- A small block inside the skirt of a drone's plastic canopy. It holds an M3 ball stud that points down and snaps into the hub's floor plate.
- Datum: hub centre; z = 0 at mid-height of the hub.
- The skirt is ASA. Its flat inner face lies 185.4 mm out at z = -28 and 184.7 mm at z = -16.
- The stud's axis is vertical, at radius 172. Its grommet reaches up to z = -28.
- At the same height, cable-gland nuts reach 166.9 mm out and a pump driver 166 mm, measured square to the skirt.
- The canopy lifts off upward, and the block then passes a notch in the upper plate, 28 mm wide, that starts at radius 165.5.
- Pulled by hand at every service; damp, with spray chemicals.
- 900 a year.

The block has to join an ASA skirt for good, so it is ASA too and can be cemented to it. It is sawn from flat bar, with one end cut to the skirt's lean of about 3 degrees so that the joint closes over its full face, 24 x 12 mm.

The inner end stands at radius 167.5, which clears the gland nuts' corners by 0.6 mm however they are turned. That leaves 2.5 mm of plastic beside the stud's hole.

A width of 24 mm passes the 28 mm notch with 2 mm to spare on each side. The block runs from z = -28, on top of the grommet, to z = -16. A 4 mm hole goes right through at radius 172 for a heat-set M3 insert, since a thread cut in the plastic would wear with each pull.

CAD program (CadQuery, mm):

```python
"""Canopy block."""

import math
import cadquery as cq

CANOPY_R = 6
CANOPY_WALL = 1.6
CANOPY_BODY = [(189.2, 36, -45), (184.4, 36, 33), (166, 16, 46)]
BLOCK_R, BLOCK_W, BLOCK_H, BLOCK_Z = 167.5, 24, 12, -28  # clear of the gland nuts' corners at any angle
STUD_R = 172


def turned(x, y, angle):
    a = math.radians(angle)
    return x * math.cos(a) - y * math.sin(a), x * math.sin(a) + y * math.cos(a)


def skirt_inside(z):
    """How far the inner face of the canopy's flats lies from the centre at that height."""
    (low, z0), (high, z1) = ((turned(x, y, -30)[0], h) for x, y, h in CANOPY_BODY[:2])
    slope = (high - low) / (z1 - z0)
    return low + slope * (z - z0) + (CANOPY_R - CANOPY_WALL) * math.hypot(1, slope)


low, high = BLOCK_Z, BLOCK_Z + BLOCK_H
result = (
    cq.Workplane("XZ")
    .polyline([(BLOCK_R, low), (skirt_inside(low), low), (skirt_inside(high), high), (BLOCK_R, high)])
    .close()
    .extrude(BLOCK_W / 2, both=True)
    .faces(">Z")
    .workplane(origin=(STUD_R, 0, high))
    .hole(4)  # M3 heat-set insert
)
```
